- Houses a cart's motor controller, contactors and relays, and keeps dust off them.
- Datum: the middle of its footprint on a steel floor plate, which has M8 threads at ±275 (x) and ±135 mm (y).
- Inside: a mounting panel, 580 × 300 × 6, on the same four screws. Its tallest unit, with terminals, ends 94 mm above the panel.
- Cables: 8 leave on one long side and 9 on the other, through M20 glands. The closest stand 44 mm apart.
- Access: from above only, through a removable lid.
- Room: 800 (x) by 430 (y), 290 high under the lowered deck.
- Travels over rail joints; indoors.
- 20 a year.

At 20 a year a folded box beats any moulded or drawn one. One blank of 2 mm S235 is laser-cut with all its holes, folded up on four sides, welded at the corners and powder coated.

The footprint of 600 × 340 leaves 8 mm at the panel's ends and 18 at its sides, so it drops straight in.

The gland holes, 20.5 mm, sit 125 mm up. The highest terminals end at 2 + 6 + 94 = 102 mm, so cables pass over the units and leave straight. The walls go on to 170 mm, which gives them room to bend under the lid.

The two long walls turn outward in 26 mm lips. These stiffen the edge and take six press-in nuts for the lid, so no screw enters the box among live terminals.

Four 9 mm holes in the floor let the panel's own M8 screws hold the box too.

The part in build123d (millimetres):

```python
"""Control box."""

from build123d import *

THIN = 2
BOX = (600, 340, 170)
BOX_LIP = 26
LID_SCREWS = [(x, s * (BOX[1] / 2 + 14)) for x in (-250, 0, 250) for s in (-1, 1)]
BOX_BOLTS = (550, 270)
GLAND_Z, GLAND_HOLE = 125, 20.5  # glands M20 x 1.5
INNER_GLANDS = {"top switch": -205, "bottom switch": -160, "front stops": 40, "pump plus": 85, "pump minus": 130, "battery minus": 175, "trunk": 220, "charger": 265}
OUTER_GLANDS = {"charging lead": -265, "battery plus": -220, "brake": -110, "beacon": -66, "motor": -22, "left stop": 22, "right stop": 66, "rear limit": 110, "antenna": 220}
SIDES = (-1, 1)
CLEARANCE = {3: 3.4, 4: 4.5, 5: 5.5, 6: 6.6, 8: 9, 10: 11, 12: 13.5, 16: 17.5, 30: 33}


def u_line(width, height, t):
    """Centre line of a U of these outside sizes that stands on z = 0."""
    half = (width - t) / 2
    return [(-half, height), (-half, t / 2), (half, t / 2), (half, height)]


BOX_LINE = [(-BOX[1] / 2 - BOX_LIP, BOX[2] - THIN / 2), *u_line(BOX[1], BOX[2] - THIN / 2, THIN), (BOX[1] / 2 + BOX_LIP, BOX[2] - THIN / 2)]


def bent_section(line, t, r, plane=Plane.YZ):
    """Sheet of thickness t along a centre line, with inside radius r."""
    with BuildSketch(plane) as section:
        with BuildLine():
            FilletPolyline(*line, radius=r + t / 2)
        trace(line_width=t)
    return section.sketch


CLINCH_HOLE = 6.4

# The corner seams are welded shut after folding; they are drawn as folded
length, width, height = BOX
with BuildPart() as box:
    extrude(bent_section(BOX_LINE, THIN, THIN), amount=length / 2 - 2 * THIN, both=True)
    extrude(bent_section(u_line(length, height, THIN), THIN, THIN, Plane.XZ), amount=width / 2 - 2 * THIN, both=True)
    with GridLocations(*BOX_BOLTS, 2, 2):
        Hole(CLEARANCE[8] / 2)
    with Locations(*[(x, y, height) for x, y in LID_SCREWS]):
        Hole(CLINCH_HOLE / 2, THIN)
    for side, glands in zip(SIDES, (INNER_GLANDS, OUTER_GLANDS)):
        with Locations(*[Location((x, side * width / 2, GLAND_Z), (90, 0, 0)) for x in glands.values()]):
            Cylinder(GLAND_HOLE / 2, 2 * THIN, mode=Mode.SUBTRACT)

result = box.part
```
